- Fixed axle for a roller in a channel-shaped holder, 25 mm wide overall.
- Datum: the holder's right face.
- Right cheek 5.5 mm thick: Ø7 counterbore, 4.5 mm deep, then Ø6. Channel 14 mm wide. Left cheek 5.5 mm thick, bore Ø6.
- The roller is 13.5 mm long, with a Ø6 bore, and turns on the axle.
- The roller presses down with 1.8 kN.
- The axle goes in from the right, must not turn or work loose, and may not stand out of either face.
- Environment: steam at 134 °C, oil.
- 600 a year, two to a cutter.

The axle must hold itself without a nut or clip outside the faces. I give it a head 4.5 mm long, knurled to Ø7.06, which presses into the counterbore and stops both turning and creeping.

The shank is Ø5.96, so it slides through both bores and lets the roller turn. It is 20 mm long, which ends it 0.5 mm inside the left face.

Taking the cheeks' middles as supports, 1.8 kN spread along the roller bends it with 5.7 N·m. Over 20.8 mm³ that is about 275 MPa. 420 hardened to 50 HRC carries this easily, and the hardness is there for wear. It is turned from bar and the shank is ground, with a short relief beside the head for the wheel.

The model, in CadQuery:

```python
"""Roller axle. Its head is knurled, and pressed into the holder.

z = 0 is the shoulder under the head, 4.5 mm inside the holder's right face; +Z points out of that face.
"""

import cadquery as cq

EDGE = 0.5
RUN = 0.04
UNDERCUT_W, UNDERCUT = 1.5, 0.3  # at ground shoulders
AXLE_D = 6
AXLE_L = 20
KNURL_D = 7.06
KNURL_L = 4.5

result = (
    cq.Workplane("XY")
    .circle(KNURL_D / 2)
    .extrude(KNURL_L)
    .faces("<Z")
    .workplane()
    .circle(AXLE_D / 2 - UNDERCUT)
    .extrude(UNDERCUT_W)
    .faces("<Z")
    .workplane()
    .circle((AXLE_D - RUN) / 2)
    .extrude(AXLE_L - UNDERCUT_W)
    .faces("<Z or >Z")
    .edges()
    .chamfer(EDGE)
)
```
